A servo motor hangs under a slide and drives the screw above it by a toothed belt; this part carries the motor from the screw's bearing block. Measure from the screw's axis. The block offers M5 threads 29 mm to each side, 10 mm above and below the axis, and a round clamp plate 44 mm across stands out from it. The motor's axis is 75 mm below, with a 50 mm pilot 3 mm long and four M5 on the diagonals of a 70 mm circle; a 28 mm pulley hub passes through to the belt side. A belt cover is held by two M4, 26 mm to each side and 71.5 mm below. The belt goes on slack and then runs with 70 N in each span. The part passes a 70.6 mm wide notch lined with soft foam. It may reach 19 mm above the axis, 113 mm below it, and 14 mm from the block's face. 400 a year.

The belt pulls the motor toward the screw with 2 × 70 = 140 N, and the centre distance has to change to fit and tension it. So the plate itself slides: its four M5 holes are 5.5 mm slots with 3 mm of travel, and no idler is needed.

The upper half is a fork. Its gap is 46 mm wide, 1 mm clear of the bearing's clamp plate on each side, and leaves two 12 mm prongs for the slots. Below, a 50 mm seat 3.2 mm deep centres the motor, and a 38 mm hole passes the pulley's hub.

Milled 6061, 12 mm thick, gives the motor screws full threads in the plate and leaves room before the belt. It is 70 mm wide to pass the notch, and the motor-side edges are chamfered 0.5 mm so that no sharp corner stands in the foam.

The model, in CadQuery:

```python
"""Motor plate. The fork's slots let the plate slide down the drive block to tension the belt.

Heights count from the underside of the slide's base, 38 mm below the screw's axis; x runs from the belt side to the motor side.
"""

import math
import cadquery as cq

PITCH = {3: 0.5, 4: 0.7, 5: 0.8, 6: 1}  # ISO metric coarse
CLEAR = {3: 3.4, 4: 4.5, 5: 5.5}  # ISO 273 medium
DRILL_POINT = 140
LEAD_IN = 0.5
DROP = 67  # the belt housing hangs so far under the base
MOTOR_H = -37
MOTOR_PCD = 70
PILOT_D = 50
HOUSING_Y = 35
PLATE_T = 12
PLATE_H, FORK_R, FORK_H, PILOT_DEPTH, PLATE_BORE = 55, 23, 13, 3.2, 38
PLATE_SCREWS, TENSION_TRAVEL = [(s * 29, h) for s in (-1, 1) for h in (28, 48)], 3  # slots that tension the belt
BELT_COVER_SCREWS = [(s * 26, -DROP / 2) for s in (-1, 1)]
BELT_COVER_TAP = 6.2


def diagonal(circle, u=0, v=0):
    """Four holes on the diagonals of a bolt circle."""
    step = circle / 2 * math.cos(math.radians(45))
    return [(u + a * step, v + b * step) for a, b in ((1, 1), (-1, 1), (-1, -1), (1, -1))]


MOTOR_HOLES = diagonal(MOTOR_PCD, v=MOTOR_H)


def point_length(d):
    return d / 2 / math.tan(math.radians(DRILL_POINT / 2))


def core_depth(size, depth):
    return depth + 2 * PITCH[size]


def tapped(size, depth):
    """The tool for a tapped blind hole that runs from the origin along +x."""
    core = size - PITCH[size]
    drilled = core_depth(size, depth)
    return (
        cq.Workplane("XY")
        .polyline([
            (0, 0),
            (0, size / 2),
            (depth, size / 2),
            (depth, core / 2),
            (drilled, core / 2),
            (drilled + point_length(core), 0),
        ])
        .close()
        .revolve(360, (0, 0), (1, 0))
    )


plate = (
    cq.Workplane("YZ")
    .moveTo(HOUSING_Y, -DROP)
    .lineTo(HOUSING_Y, PLATE_H - 2)
    .tangentArcPoint((HOUSING_Y - 2, PLATE_H), relative=False)
    .lineTo(FORK_R + 2, PLATE_H)
    .tangentArcPoint((FORK_R, PLATE_H - 2), relative=False)
    .lineTo(FORK_R, FORK_H + FORK_R - 1)
    .tangentArcPoint((1, FORK_H), relative=False)
    .lineTo(-1, FORK_H)
    .tangentArcPoint((-FORK_R, FORK_H + FORK_R - 1), relative=False)
    .lineTo(-FORK_R, PLATE_H - 2)
    .tangentArcPoint((-FORK_R - 2, PLATE_H), relative=False)
    .lineTo(-HOUSING_Y + 2, PLATE_H)
    .tangentArcPoint((-HOUSING_Y, PLATE_H - 2), relative=False)
    .lineTo(-HOUSING_Y, -DROP)
    .close()
    .extrude(PLATE_T)
    .faces(">X")
    .edges()
    .chamfer(LEAD_IN)  # no sharp corner stands in the gasket
)

plate = (
    plate.faces(">X")
    .workplane(origin=(0, 0, 0))
    .pushPoints(PLATE_SCREWS)
    .slot2D(TENSION_TRAVEL + CLEAR[5], CLEAR[5], 90)
    .cutBlind(-PLATE_T)
)

plate = (
    plate.faces(">X")
    .workplane(origin=(0, 0, 0))
    .pushPoints([(0, MOTOR_H)])
    .cboreHole(PLATE_BORE, PILOT_D, PILOT_DEPTH)  # H7 for the servo's pilot
    .faces(">X")
    .edges(cq.selectors.RadiusNthSelector(-1))
    .chamfer(LEAD_IN)
)

plate = (
    plate.faces(">X")
    .workplane(origin=(0, 0, 0))
    .pushPoints(MOTOR_HOLES)
    .hole(5)
)

for y, h in BELT_COVER_SCREWS:
    plate = plate.cut(tapped(4, BELT_COVER_TAP).translate((0, y, h)))

result = plate
```
